This is the lower left side member of a powered shopping trolley's welded frame. Measure from point O on its middle line, rearward along it, in mm.

A castor plate lies under it up to 97. A post 25.4 wide stands on it, centred at 262, and an upright stands further back; both have their feet 25.4 above that plate's top. The rear end meets a cross member at 722, whose face is 4.5 degrees off square. M4 fixings are needed in the middle of its faces: outward at 140, 370, 622 and 704, downward at 282 and 394, upward at 50. A cover leaves room from 20 on.

When the castor strikes a sill, its axle, 35 behind O and 119 below the middle line, takes 1,800 N upward and 750 N rearward. Expect some rain. We need 20 a year.

The sill load decides the section. Bending peaks at the post's front face, 249 mm from O: 1,800 × 214 − 750 × 119 gives 296 N·m. A 25.4 mm square tube with a 1.5 mm wall has a section modulus of about 1,030 mm³, so it sees some 290 MPa. S235 would yield; S355 holds, with about a fifth in hand.

The tube fills the 25.4 mm between plate and post. It is sawn square at 30 mm, clear of the cover, and at 4.5 degrees at the rear so that it meets the cross member without a gap. That makes it 692 mm long.

A 1.5 mm wall holds only two turns of an M4 thread, so the seven fixings are 6 mm holes for rivet nuts, each through one wall only. They are drilled after welding, so that the welds' pull can't shift them.

The part in build123d (millimetres):

```python
"""Left base rail, left as seen from the front.

x runs forward from O, so places measured rearward are negative here; y points up and z outward.
"""

import math
from build123d import *

SIDES = (-1, 1)  # left and right, seen from the front


def tan(angle):
    return math.tan(math.radians(angle))


def sin(angle):
    return math.sin(math.radians(angle))


def cos(angle):
    return math.cos(math.radians(angle))


PANEL_T = 3
TUBE, TUBE_WALL, TUBE_R = 25.4, 1.5, 2.5  # square frame tube
UPRIGHT_DEEP, THIN_WALL = 38.1, 1.2  # the wall of uprights, posts, top rails and front tube
RIVET_NUT = {4: dict(hole=6, body=5.9, head=9, rim=1, behind=5.7, thread=4.5, neck=4.7), 6: dict(hole=9, body=8.9, head=13, rim=1.5, behind=8.2, thread=6.5, neck=7.2)}  # behind: the wall, once set
STANDOFF = {4: dict(long=30, stud=8, flats=7, deep=8), 6: dict(long=25, stud=12, flats=10, deep=12)}
BASKET_Z = 468
UPRIGHT_Y = 655  # front face of the uprights
WALL_SCREW_Z = (600, 750)
BACK_SCREW_Z = (510, 915)
SUPPORT_X = 256
SPLAY = 5
BODY_HALF, FLARE = 176, 4.5  # half width over the castors; each side spreads to the rear
TAIL_Y = 753
CHEEK_T = 2.4
PLATE_Z = 150.4
PLATE_T = 6.35
RAIL_IN = CHEEK_T + STANDOFF[4]["long"] + RIVET_NUT[4]["rim"] + TUBE / 2  # from the cheek's face to the rail's middle
RAIL_Z, TOP_RAIL_Z = PLATE_Z + PLATE_T + TUBE / 2, BASKET_Z - TUBE / 2
RAIL_START, POST_AT = 30, 262  # along the rails
REAR_TUBE_Y, REAR_TUBE_HALF = TAIL_Y - PANEL_T - RIVET_NUT[4]["rim"] - TUBE / 2, 198
FRONT_TUBE_Y = 267
FRONT_TUBE_SCREW_X = 90
TOP_BAR_Z = 994.5
TOP_BAR_HALF = SUPPORT_X + PANEL_T / cos(SPLAY)
TOP_BAR_CABLE_X = 130
CHEEK_SCREWS = [(140, RAIL_Z), (370, RAIL_Z), (300, TOP_RAIL_Z), (590, TOP_RAIL_Z)]  # along the cheek, height
COVER_SCREWS = [(622, RAIL_Z), (704, RAIL_Z)]
BASKET_SCREWS_AT, TRAY_SCREWS_AT, FOOT_SCREW_AT = (277, 422, 567), (282, 394), 50
SERVICE_SCREW_Z, SERVICE_SCREW_X = 445, 150
VENT_D = 4
CLIPS_AT = (360, 460, 560)
CLIP_HOLE = 5
BUSH_HOLE = 16
BOARD_PLATE_Z = 320
BOARD_PLATE_SCREW = 85


def facing(point, way):
    """The place of a screw or hole: at point, with its z along way."""
    return Location(Plane(point, z_dir=way))


def drilled(holes, depth):
    """The room that (place, diameter) holes take, from each place down to depth."""
    return [place * Solid.make_cylinder(d / 2, depth + 1, Plane((0, 0, -depth))) for place, d in holes]


def tube(start, end, holes=(), deep=TUBE, high=TUBE, wall=TUBE_WALL, skew=(0, 0)):
    """A frame tube along x, deep across y and high across z. Its ends are skewed about y; holes are (x, the wall that faces that way, diameter)."""
    with BuildPart() as part:
        with BuildSketch(Plane.YZ.offset(start - TUBE)):
            RectangleRounded(deep, high, TUBE_R)
            offset(amount=-wall, mode=Mode.SUBTRACT)
        extrude(amount=end - start + 2 * TUBE)
        split(bisect_by=Plane((start, 0, 0), z_dir=(1, 0, -tan(skew[0]))))
        split(bisect_by=Plane((end, 0, 0), z_dir=(-1, 0, tan(skew[1]))))
        if holes:
            add(drilled([(wall_place(x, way, deep, high), d) for x, way, d in holes], wall + 1), mode=Mode.SUBTRACT)
    return part.part


def wall_place(x, way, deep, high):
    return facing((x, way[1] * deep / 2, way[2] * high / 2), way)


def along_rail(y):
    """How far along a rail its middle line reaches that y."""
    return (y - RAIL_IN * sin(FLARE)) / cos(FLARE)


def rail_x(y):
    return BODY_HALF + y * tan(FLARE) - RAIL_IN / cos(FLARE)


def other_hand(spec):
    """The mirror image of a tube's sizes."""
    return dict(spec, start=-spec["end"], end=-spec["start"], holes=[(-x, way, d) for x, way, d in spec["holes"]], skew=(-spec["skew"][1], -spec["skew"][0]))


PLUS_Y, MINUS_Y, PLUS_Z, MINUS_Z = (0, 1, 0), (0, -1, 0), (0, 0, 1), (0, 0, -1)
M4_NUT_HOLE, M6_NUT_HOLE = RIVET_NUT[4]["hole"], RIVET_NUT[6]["hole"]
RAIL_TOP = RAIL_Z + TUBE / 2
FRONT_TUBE_HALF = rail_x(FRONT_TUBE_Y) - TUBE / 2 / cos(FLARE)
BOARD_PLATE_SCREW_Z = [BOARD_PLATE_Z + way * BOARD_PLATE_SCREW for way in SIDES]
RIGHT_BASE_RAIL = dict(start=RAIL_START, end=along_rail(REAR_TUBE_Y - TUBE / 2), skew=(0, FLARE), holes=[*[(x, PLUS_Z, M4_NUT_HOLE) for x, z in CHEEK_SCREWS + COVER_SCREWS if z == RAIL_Z], *[(x, MINUS_Y, M4_NUT_HOLE) for x in TRAY_SCREWS_AT], (FOOT_SCREW_AT, PLUS_Y, M4_NUT_HOLE)])
RIGHT_TOP_RAIL = dict(start=POST_AT - TUBE / 2, end=along_rail(UPRIGHT_Y), wall=THIN_WALL, skew=(0, FLARE), holes=[*[(x, PLUS_Z, M4_NUT_HOLE) for x, z in CHEEK_SCREWS if z == TOP_RAIL_Z], *[(x, PLUS_Y, M6_NUT_HOLE) for x in BASKET_SCREWS_AT], *[(x, MINUS_Z, CLIP_HOLE) for x in CLIPS_AT]])
TUBES = {
    "Right base rail": RIGHT_BASE_RAIL,
    "Left base rail": other_hand(RIGHT_BASE_RAIL),
    "Right top rail": RIGHT_TOP_RAIL,
    "Left top rail": other_hand(RIGHT_TOP_RAIL),
    "Post": dict(start=0, end=TOP_RAIL_Z - RAIL_Z - TUBE, wall=THIN_WALL, holes=[(TUBE, PLUS_Y, VENT_D)]),
    "Upright": dict(start=0, end=TOP_BAR_Z - RAIL_Z - TUBE, deep=UPRIGHT_DEEP, wall=THIN_WALL, holes=[*[(z - RAIL_TOP, MINUS_Y, M4_NUT_HOLE) for z in (*BOARD_PLATE_SCREW_Z, *WALL_SCREW_Z)], *[(z - RAIL_TOP, PLUS_Y, M4_NUT_HOLE) for z in (SERVICE_SCREW_Z, *BACK_SCREW_Z)]]),
    "Front tube": dict(start=-FRONT_TUBE_HALF, end=FRONT_TUBE_HALF, wall=THIN_WALL, skew=(-FLARE, FLARE), holes=[(side * FRONT_TUBE_SCREW_X, MINUS_Y, M4_NUT_HOLE) for side in SIDES]),
    "Rear tube": dict(start=-REAR_TUBE_HALF, end=REAR_TUBE_HALF, holes=[(side * SERVICE_SCREW_X, PLUS_Y, M4_NUT_HOLE) for side in SIDES]),
    "Top bar": dict(start=-TOP_BAR_HALF, end=TOP_BAR_HALF, high=UPRIGHT_DEEP, skew=(-SPLAY, SPLAY), holes=[(side * TOP_BAR_CABLE_X, PLUS_Y, BUSH_HOLE) for side in SIDES]),  # as deep as the uprights, which are welded to it all round
}

result = tube(**TUBES['Left base rail'])
```
